Design the shaft of a 5,000 rpm servo motor. z = 0 is the mounting face, z toward the rear.

- Output: 16 j6 from z = −40, with a 5 x 5 x 25 key (DIN 6885, tight) from the tip and an M5 thread in the end.
- Front bearing 17 x 47 x 14 from z = 8 to 22; this one holds the rotor axially. Its inner ring is 26 outside.
- Rotor hubs and rings, bore 20 H6 and H7, fill z = 33 to 91.8. They are pressed on from the rear.
- Rear bearing 15 x 35 x 11 from z = 103 to 114, inner ring 21.4 outside.
- Encoder: 1:10 taper, 9.2 at z = 124, 11 long, drawn on by an M4 screw.
- Loads at z = −20: 680 N radial, 180 N axial. Torque 7.91 N m.
- All seats must run true to each other.
- 8,000 a year.

The diameters step down both ways from a 23 collar between z = 22 and 33, so the bearings and hubs slide on from their own end and are stopped by a shoulder. C45 bar is turned, the keyway milled, and the seats and taper ground. A 60° centre at each end carries the shaft for grinding. Its thread is set back behind a plain bore, so the machine's point can't touch it.

The most stressed place is the grinding relief under the rear end of the front bearing, 16.4 across. There 680 N gives 22.5 N m and 52 MPa, before notch effect.

The front seat is 0.007 to 0.015 over 17. A push from outside draws the collar away from the ring, so this fit must hold it. The hub seat is 0.022 to 0.035 over 20, for torque.

The keyway is 3 deep and 4.98 wide, which grips the key. Peak torque puts 990 N on it, about 20 MPa on the 2 x 25 that stands out. The keyway runs out in a 16 radius, which is kinder to a bent shaft than a square end.

The model, in OpenSCAD:

```openscad
// Shaft.

$fn = 96;
eps = 0.01;

SHAFT_D = 16;
SHAFT_OUT = 40;
// DIN 6885
KEY_W = 5;
KEY_L = 25;
KEYWAY_DEPTH = 3;
KEYWAY_RUNOUT_R = 16;
TIP_THREAD = 5;
TIP_THREAD_DEPTH = 12.5;
TIP_SINK = 7;
// centres to grind on; bore and depth that set each thread back, as in DIN 332-D
CENTRE_ANGLE = 60;
CENTRE_RELIEF_D = [[4, 4.3], [5, 5.3]];
CENTRE_RELIEF_DEPTH = [[4, 3.2], [5, 4]];
HUB_FIT = 0.025;
BEARING_FIT = 0.01;
KEY_FIT = 0.02;  // the keyway is P9, and that much narrower than its key
LEAD_IN = 0.5;
PITCH = [[4, 0.7], [5, 0.8]];
FRONT_BEARING = [17, 47, 14, 26];
FRONT_BEARING_AT = 8;
REAR_BEARING = [15, 35, 11, 21.4];
REAR_BEARING_AT = 103;
STACK_AT = 37;
ROW_L = 25.4;
CORE_SEAT_D = 20;
BALANCE_T = 4;
COLLAR_D = 23;
REAR_SHANK_D = 19.5;
STUB_D = 12;
SHOULDER_AT = -3.2;
UNDERCUT_W = 2;
UNDERCUT_DEPTH = 0.3;
TAPER_AT = 124;
TAPER_L = 11;
TAPER_D = 9.2;
TAPER = 0.1;
SHAFT_END = TAPER_AT + TAPER_L;
ENCODER_THREAD = 4;
ENCODER_THREAD_DEPTH = 11.5;
TAIL_SINK = 6;

// How far a face with that draft moves over the height.
function lean(height, angle) = height * tan(angle);

// A half section; its y becomes z when it is revolved.
module ring(inner_d, outer_d, z0, z1) {
    translate([inner_d / 2, z0])
        square([(outer_d - inner_d) / 2, z1 - z0]);
}

// A blind hole is drilled three pitches deeper than its thread.
function drill_depth(thread, depth) = depth + 3 * lookup(thread, PITCH);

// The room of a tapped hole that goes down from z = 0, with a centre of that diameter,
// behind whose cone a plain bore keeps the thread clear of the machine's point.
module tapped_hole(thread, depth, centre) {
    core = thread - lookup(thread, PITCH);
    bore = lookup(thread, CENTRE_RELIEF_D);
    deep = lookup(thread, CENTRE_RELIEF_DEPTH);
    drilled = drill_depth(thread, depth);
    rotate_extrude()
        polygon([
            [0, eps],
            [centre / 2, eps],
            [centre / 2, 0],
            [bore / 2, -lean((centre - bore) / 2, 90 - CENTRE_ANGLE / 2)],
            [bore / 2, -deep],
            [thread / 2, -deep - lean((bore - thread) / 2, 31)],
            [thread / 2, -depth],
            [core / 2, -depth],
            [core / 2, -drilled],
            [0, -drilled - lean(core / 2, 31)]
        ]);
}

FRONT_SEAT_D = FRONT_BEARING[0] + BEARING_FIT;
CORE_PRESS_D = CORE_SEAT_D + HUB_FIT;
REAR_SEAT_D = REAR_BEARING[0] + BEARING_FIT;
COLLAR_AT = FRONT_BEARING_AT + FRONT_BEARING[2];
STUB_AT = REAR_BEARING_AT + REAR_BEARING[2];
// the seat of the hubs and both balance rings
CORE_AT = STACK_AT - BALANCE_T;
CORE_END = STACK_AT + 2 * ROW_L + BALANCE_T;
UNDERCUTS = [
    [FRONT_SEAT_D, COLLAR_AT - UNDERCUT_W],
    [CORE_PRESS_D, CORE_AT],
    [REAR_SEAT_D, REAR_BEARING_AT],
    [TAPER_D, TAPER_AT]
];

// The shaft's outline from the tip to the tail as [diameter, depth].
SHAFT_STEPS = [
    [SHAFT_D - 2 * LEAD_IN, -SHAFT_OUT],
    [SHAFT_D, -SHAFT_OUT + LEAD_IN],
    [SHAFT_D, SHOULDER_AT],
    [FRONT_SEAT_D, SHOULDER_AT + 0.5],
    [FRONT_SEAT_D, COLLAR_AT],
    [COLLAR_D, COLLAR_AT],
    [COLLAR_D, CORE_AT],
    [CORE_PRESS_D, CORE_AT],
    [CORE_PRESS_D, CORE_END],
    [REAR_SHANK_D, CORE_END + 1],
    [REAR_SHANK_D, REAR_BEARING_AT],
    [REAR_SEAT_D, REAR_BEARING_AT],
    [REAR_SEAT_D, STUB_AT - LEAD_IN],
    [REAR_SEAT_D - 2 * LEAD_IN, STUB_AT],
    [STUB_D, STUB_AT],
    [STUB_D, TAPER_AT],
    [TAPER_D, TAPER_AT],
    [TAPER_D - TAPER * (TAPER_L - LEAD_IN), SHAFT_END - LEAD_IN],
    [TAPER_D - TAPER * TAPER_L - 2 * LEAD_IN, SHAFT_END]
];

module keyway() {
    floor_x = SHAFT_D / 2 - KEYWAY_DEPTH;
    key_end = KEY_L - SHAFT_OUT;
    hull()
        for (z = [key_end - KEY_L, key_end])
            translate([floor_x + KEYWAY_RUNOUT_R, 0, z])
                rotate([90, 0, 0])
                    cylinder(r = KEYWAY_RUNOUT_R, h = KEY_W - KEY_FIT, center = true);
}

// z = 0 lies in the mounting face; the keyway looks along x.
module shaft() {
    difference() {
        rotate_extrude()
            difference() {
                polygon(concat(
                    [[0, -SHAFT_OUT]],
                    [for (s = SHAFT_STEPS) [s[0] / 2, s[1]]],
                    [[0, SHAFT_END]]
                ));
                for (u = UNDERCUTS)
                    ring(u[0] - 2 * UNDERCUT_DEPTH, u[0] + 1, u[1], u[1] + UNDERCUT_W);
            }
        keyway();
        translate([0, 0, -SHAFT_OUT])
            rotate([180, 0, 0])
                tapped_hole(TIP_THREAD, TIP_THREAD_DEPTH, TIP_SINK);
        translate([0, 0, SHAFT_END])
            tapped_hole(ENCODER_THREAD, ENCODER_THREAD_DEPTH, TAIL_SINK);
    }
}

shaft();
```
